A clay print head hangs beside a robot's force sensor, and this bracket joins the two. Datum: centre of the sensor's lower face, z up.

- Sensor: four M6 threads, 8 mm deep, at x, y = ±17.7. Screws are tightened to 6 Nm. Two 6 mm dowel holes, 4 mm deep, lie on a 25 mm radius at 10° and 190°.
- Head: its flat back lies on the plane y = −40. Four M4 screws at x = −84.5 and −53.5, z = −7 and −29. Round each, a 7 mm steel sleeve stands 2 mm proud.
- The head's 21 mm barrel is upright at x = −69, y = −42.
- From that axis at z = +3 a feed pipe rises toward +y at 38°, 20 mm across, growing to 25 mm. Keep clear.
- Load: up to 300 N and 30 Nm at the sensor.
- Wet clay, wiped down daily.
- 2,000 a year, at low cost.

Glass-filled nylon, injection moulded, suits 2,000 a year at low cost and doesn't rust in wet clay. The shape is a 66 × 48 × 43 mm block under the sensor with an arm to the head, cored from below to outer walls of about 2.8 mm and ribs from 1.8 mm up, with 0.6° draft.

Nylon creeps under a tight screw: 6 Nm on M6 gives about 5 kN. The four 8.9 mm bores therefore take pressed 9 mm steel sleeves that carry the clamping. Notches 6 mm high sink the screw heads into the lower edge. The worst screw sees 30 Nm / 50 mm + 300 N / 4 = 675 N, far below its preload.

The head's seat has no draft, so the head stands upright; a slide forms it. Tapered holes, 5.9 mm at the mouth, take heat-set M4 inserts. In front of them 7.08 mm seats receive the head's sleeves and locate it. Hollows clear barrel and feed pipe by 0.4 mm.

The part in CadQuery (millimetres):

```python
"""Extruder bracket. With stock it is the moulding, whose cored holes are then drilled to size for sleeves and dowels.

The origin lies 36 above the centre of the sensor's lower face, so the bracket's top is at z = -36."""

import math
import cadquery as cq

PILOT_SLIP = 0.04  # clearance on the radius of the seats for the head's sleeves
NYLON_PRESS = 0.1  # interference on the diameter of a knurled sleeve in nylon
GAP = 0.5  # left free beyond a dowel's end in the sensor's hole
DOWEL_LONG = 10  # length of a dowel: 6.5 in the bracket, 3.5 in the sensor
FLANGE_CIRCLE, DOWEL = 25, 6  # ISO 9409-1-50-4-M6
SENSOR_HIGH = 36
SENSOR_DOWELS, SENSOR_DOWEL_DEEP = (10, 190), 4

# Bracket
LONG, DEEP, HIGH, CORNER = 66, 48, 43, 6
ARM, ARM_H, NOTCH = (-91, -14), 35, 13.5
LUG, LUG_Z = (0, 22, 1.5), (-55, -86)
WALL, ROOF, RIB, INSERT_DEEP, BOSS, DRAFT = 2.8, 3.5, 1.8, 12, 5.2, 0.6
COVE, NOOK = 1.4, 1.9  # inside corners: under the roof, and upright
EASE = 0.25  # thins the wall between block and arm, which has draft on both sides

SLEEVE_BRACKET, SLEEVE_HEAD, SLEEVE_NIP = (6.4, 9, 37), (4.3, 7, 10), 0.04
INSERT_D, INSERT_HOLE = 6.3, 5.9  # M4, over the knurl wide enough for the head's sleeves to stand on; hole: at its mouth
EXTRUDER_X, EXTRUDER_Y, EXTRUDER_R = -69, -42, 10.5
RISE, FEED, BRANCH, FLARE = 38, -33, 12.5, 22  # the feed pipe
WING_Y, WING_SCREW, WING_ROWS = (-6, 2), 15.5, (-43, -65)  # the head's plate on the bracket


def tan(degrees):
    return math.tan(math.radians(degrees))


def polar(r, degrees):
    return r * math.cos(math.radians(degrees)), r * math.sin(math.radians(degrees))


CORNERS = [45, 135, 225, 315]
WING_T = WING_Y[1] - WING_Y[0]
BRACKET_TOP = cq.Workplane("XY", origin=(0, 0, -SENSOR_HIGH))
BRACKET_FACE = EXTRUDER_Y + WING_Y[1]
BRACKET_SEAT = SLEEVE_BRACKET[2] + SLEEVE_NIP
BRACKET_SCREWS = [polar(FLANGE_CIRCLE, a) for a in CORNERS]
BRACKET_DOWELS = [polar(FLANGE_CIRCLE, a) for a in SENSOR_DOWELS]
BRACKET_DOWEL_DEEP = DOWEL_LONG - SENSOR_DOWEL_DEEP + GAP
SLEEVE_SUNK = SLEEVE_HEAD[2] + SLEEVE_NIP - WING_T  # the head's sleeves reach into the bracket as hollow dowels


def rounded(wide, high, r):
    return cq.Sketch().rect(wide, high).vertices().fillet(r).reset()


def bracket_core(mouth, roof):
    """What a core forms from below, with every corner round."""
    outline = mouth.outerWire().offset2D(-NOOK)[0].offset2D(NOOK)[0]
    return (
        cq.Workplane("XY", origin=(0, 0, -SENSOR_HIGH - HIGH))
        .placeSketch(cq.Sketch().face(outline))
        .extrude(HIGH - roof, taper=DRAFT)
        .faces(">Z")
        .edges()
        .fillet(COVE)
    )


def bracket_blank():
    """Block, arm and lug, cored out from below."""
    (left, back), (lug_x, lug_wide, lug_proud) = ARM, LUG
    front, boss = BRACKET_FACE - 0.5, DOWEL / 2 + RIB
    room = EXTRUDER_R + 0.4  # room for the head

    arm = cq.Wire.makePolygon(
        [
            cq.Vector(left, front, 0),
            cq.Vector(2 * EXTRUDER_X - left, front, 0),
            cq.Vector(-DEEP / 2, -DEEP / 2 + 1, 0),
            cq.Vector(-DEEP / 2, -back, 0),
            cq.Vector(left, back, 0),
        ],
        close=True,
    )

    post = rounded(SLEEVE_BRACKET[1] + 2 * RIB, SLEEVE_BRACKET[1] + 2 * RIB, NOOK)
    cells = (
        rounded(LONG - 2 * WALL, DEEP - 2 * WALL, CORNER - WALL)
        .push(BRACKET_SCREWS)
        .face(post, mode="s")
        .reset()
        .rect(LONG, RIB, SENSOR_DOWELS[0], mode="s")
        .rect(RIB, DEEP, mode="s")
    )

    # they leave a boss for each dowel, with a rib to the next post
    dowels = [
        cq.Location((0, 0, 0), (0, 0, 1), a) * cq.Location((FLANGE_CIRCLE, 0, 0))
        for a in SENSOR_DOWELS
    ]
    upper_cells = (
        cells.copy()
        .reset()
        .push(dowels)
        .circle(boss, mode="s")
        .reset()
        .push([dowel * cq.Location((-RIB / 2, boss, 0)) for dowel in dowels])
        .rect(RIB, 2 * boss, mode="s")
        .reset()
    )

    # posts for the inserts
    insert_post = rounded(2 * BOSS, 2 * (INSERT_DEEP + RIB), RIB)
    hollow = (
        cq.Sketch()
        .face(arm.offset2D(-WALL)[0])
        .push([(EXTRUDER_X, EXTRUDER_Y)])
        .circle(room + WALL, mode="s")
        .reset()
        .face(rounded(LONG - 2 * EASE, DEEP - 2 * EASE, CORNER - EASE), mode="s")
        .rect(LONG - CORNER, 2 * DEEP, mode="s")
        .push([(EXTRUDER_X + x, BRACKET_FACE) for x in (-WING_SCREW, WING_SCREW)])
        .face(insert_post, mode="s")
        .reset()
    )

    arm_part = (
        BRACKET_TOP.placeSketch(cq.Sketch().face(arm.fillet2D(WALL + 1, arm.Vertices())))
        .extrude(-ARM_H, taper=DRAFT)
        .cut(
            cq.Workplane(
                obj=cq.Solid.makeCone(
                    room + ARM_H * tan(DRAFT),
                    room,
                    ARM_H,
                    cq.Vector(EXTRUDER_X, EXTRUDER_Y, -SENSOR_HIGH - ARM_H),
                )
            )
        )
    )
    lug = (
        cq.Workplane("XY", origin=(lug_x, -DEEP / 2, LUG_Z[0]))
        .rect(lug_wide, 2 * lug_proud)
        .extrude(LUG_Z[1] - LUG_Z[0], taper=DRAFT)
    )
    part = (
        BRACKET_TOP.placeSketch(rounded(LONG, DEEP, CORNER))
        .extrude(-HIGH, taper=DRAFT)
        .union(arm_part)
        .union(lug)
    )

    for pockets, roof in ((upper_cells, WALL), (cells, BRACKET_DOWEL_DEEP + WALL), (hollow, ROOF)):
        for mouth in pockets:
            part = part.cut(bracket_core(mouth, roof))

    # the head's seat has no draft
    part = part.cut(
        cq.Workplane("XZ", origin=(0, BRACKET_FACE, 0)).rect(4 * LONG, 4 * LONG).extrude(DEEP)
    )

    # the screws' heads lie in notches of the lower edges
    notches = (
        cq.Workplane("XY", origin=(0, 0, LUG_Z[1]))
        .rarray(2 * polar(FLANGE_CIRCLE, 45)[0], DEEP, 2, 2)
        .rect(NOTCH, 2 * NOTCH)
        .extrude(-SENSOR_HIGH - BRACKET_SEAT - LUG_Z[1], taper=2 * DRAFT)
    )
    return part.cut(notches)


def insert_rooms():
    """Tapered holes for heat-set inserts M4 behind seats for the head's sleeves, and a slot between each two that cores their post."""
    rows = WING_ROWS[0] - WING_ROWS[1]
    face = cq.Workplane("XZ", origin=(EXTRUDER_X, BRACKET_FACE, sum(WING_ROWS) / 2))
    slot = rounded(INSERT_D, rows - SLEEVE_HEAD[1] - 2 * RIB, 1)
    slots = cq.Sketch().push([(-WING_SCREW, 0), (WING_SCREW, 0)]).face(slot).reset()
    screws = face.rarray(2 * WING_SCREW, rows, 2, 2)
    holes = screws.circle(INSERT_HOLE / 2).extrude(-INSERT_DEEP, taper=DRAFT)
    seats = screws.circle(SLEEVE_HEAD[1] / 2 + PILOT_SLIP).extrude(-SLEEVE_SUNK)
    return face.placeSketch(slots).extrude(-INSERT_DEEP, taper=1).union(holes).union(seats)


stock = 0

part = bracket_blank()
for places, d, deep in (
    (BRACKET_SCREWS, SLEEVE_BRACKET[1] - NYLON_PRESS, BRACKET_SEAT),
    (BRACKET_DOWELS, DOWEL, BRACKET_DOWEL_DEEP),
):
    part = part.cut(
        BRACKET_TOP.pushPoints(places)
        .circle(d / 2 - stock)
        .extrude(-deep, taper=DRAFT if stock else 0)
    )

# room for the feed pipe
feed_pipe = cq.Solid.makeCone(
    EXTRUDER_R - 0.5 + 0.4,
    BRANCH + 0.4,
    FLARE,
    cq.Vector(EXTRUDER_X, EXTRUDER_Y, FEED),
    cq.Vector(0, *polar(1, RISE)),
)
part = part.cut(cq.Workplane(obj=feed_pipe)).cut(insert_rooms())

result = part
```
